Each end of a quad's shock absorber turns on a rubber bush. This is the rigid core of that bush, which the mounting bolt clamps so that only the rubber twists.

- Bolt: M10, tightened to 40 N m, or about 20 kN of clamp.
- Bracket ears: 20.5 mm apart, bearing on both ends of the core.
- Eye: 24 mm bore, 18 mm wide, concentric with the core. Leave at least 4.5 mm of rubber all round once it is pressed in.
- The rubber is vulcanised to the outside.
- Load: 3,500 N across the axis in a hard landing.
- Mud, spray and road salt reach the ends.
- Two in each shock absorber, 400,000 a year.

Bolt clamp, not the landing, decides this piece. I make it from cold-drawn C45 tube, 14 mm outside, parted and chamfered to 20.5 mm so that the ears grip steel and not rubber.

The bore is 10.2 mm, which lets an M10 bolt through freely. In the wall, 20 kN over 72 mm² is 277 MPa. The end faces lose some width to the 0.3 mm chamfers and bear 20,000 / 49 = about 405 MPa. Plain mild steel would be near or past yield there, so the harder grade earns its place.

At 14 mm outside, 5 mm of rubber remains in the eye. A larger sleeve would ease the end pressure but thin the rubber that has to twist.

The finish is 8 µm of zinc, since the ends stay in the wet.

CAD program (FreeCAD, mm):

```python
"""Bush sleeve."""

import FreeCAD as App
import Part
from FreeCAD import Vector

SLEEVE_D, SLEEVE_BORE, SLEEVE_W, SLEEVE_EDGE = 14, 10.2, 20.5, 0.3  # takes an M10 mounting bolt

outer = Part.makeCylinder(SLEEVE_D / 2, SLEEVE_W)
bore = Part.makeCylinder(SLEEVE_BORE / 2, SLEEVE_W)
sleeve = outer.cut(bore)

rims = [e for e in sleeve.Edges if isinstance(e.Curve, Part.Circle)]
result = sleeve.makeChamfer(SLEEVE_EDGE, rims)
Part.show(result)
```
